Couples a spring-driven crank to the plate on a switch shaft, until it is lifted. Datum: shaft axis; u runs out along the crank arm's driving face, v square to it, in mm.
- Pivot on the plate: 8 mm shoulder screw at (137, 80), with 10.2 mm under its head.
- Crank arm: 20 thick, 0.4 off the plate. Its face is on v = 0 and its tip at u = 143, from v = 0 to 10. It drives toward -v with up to 430 N.
- After a trip the arm returns from the -v side and must catch by itself.
- Return spring, 35 N: from a post, 8 in diameter, on the plate at (85, 62) to an M6 post on the latch.
- Release: a round toe, 8 in radius, at (153, -41) pushes outward, up to 16 mm.
- 120 a year.

The latch must hold hard but lift lightly. Its hook reaches 4 mm under the arm's tip, with 0.3 mm of play. The load acts near u = 141, 4 mm outside the pivot, so it draws the hook in rather than out.

The back is 16 mm wide and passes the tip with 4 mm to spare. With the load 14 mm off its middle it bends at only 14 MPa, and the hook's face sees 430 / (4 x 10) = 11 MPa. S355 is there for the snap, which is not calculated.

The hook's far side slopes, so the returning arm pushes it aside. A finger runs on past the toe for release. The spring's post is at (155, 52), which gives the spring 25 mm of leverage, and a heel rests on the plate's post to set the hook's depth.

All of this is one outline, laser-cut from 10 mm plate. The pivot needs more than the laser gives. Hot-rolled plate can be 0.3 mm over size, and the screw leaves only 0.2 mm, so a thick latch would be clamped and might neither lift nor catch. Before it is made, a spot face 16 mm across must be added under the screw's head, to leave at most 10 mm there. The pivot hole is drilled and reamed to 8 H9, as a laser-cut one would be too tapered for the screw.

CAD program (CadQuery, mm):

```python
"""Drive latch. On the drive plate. Its hook takes the crank's arm, the release toe lifts it by the finger, and its heel rests on the spring's post. The origin is on the shaft."""

import cadquery as cq
from math import asin, atan2, cos, degrees, dist, radians, sin

PIVOT_D = 8
END_PLAY = 0.3
TOOTH_R = 143
HOOK_BITE = 4
LATCH_PIVOT = (137, 80)
LATCH_POSTS = ((155, 52), (85, 62))
LATCH_BACK = ((155, 52), (155, -8), (175, -24), (171, -47), (171, -84))
LATCH_W = 16
LATCH_T = 10
ROCKER_W = 20


def polar(r, angle, centre=(0, 0)):
    return centre[0] + r * cos(radians(angle)), centre[1] + r * sin(radians(angle))


def bearing(a, b):
    return degrees(atan2(b[1] - a[1], b[0] - a[0]))


def arm(a, b, width):
    """A flat bar with round ends about a and b."""
    return (
        cq.Workplane("YZ")
        .center((a[0] + b[0]) / 2, (a[1] + b[1]) / 2)
        .slot2D(dist(a, b) + width, width, bearing(a, b))
        .extrude(LATCH_T)
    )


post, back = LATCH_POSTS[1], [LATCH_PIVOT, *LATCH_BACK]
reach = dist(LATCH_PIVOT, post)
heel = polar(reach, bearing(LATCH_PIVOT, post) + degrees(asin((LATCH_T + PIVOT_D) / 2 / reach)), LATCH_PIVOT)

latch = cq.Workplane("YZ").moveTo(*LATCH_PIVOT).circle((ROCKER_W + PIVOT_D) / 2).extrude(LATCH_T)
for a, b in zip(back, back[1:]):
    latch = latch.union(arm(a, b, LATCH_W))
latch = latch.union(arm(LATCH_PIVOT, heel, LATCH_T))

hook = (
    cq.Workplane("YZ")
    .polyline([
        (TOOTH_R - HOOK_BITE, -END_PLAY),
        (TOOTH_R - HOOK_BITE, -HOOK_BITE),
        (back[2][0] - HOOK_BITE, -22),
        back[3],
        (back[2][0], -END_PLAY),
    ])
    .close()
    .extrude(LATCH_T)
)
latch = latch.union(hook)

latch = latch.cut(cq.Workplane("YZ").moveTo(*LATCH_PIVOT).circle(PIVOT_D / 2).extrude(LATCH_T))
latch = latch.cut(cq.Workplane("YZ").moveTo(*LATCH_POSTS[0]).circle(6 / 2).extrude(LATCH_T))

result = latch
```
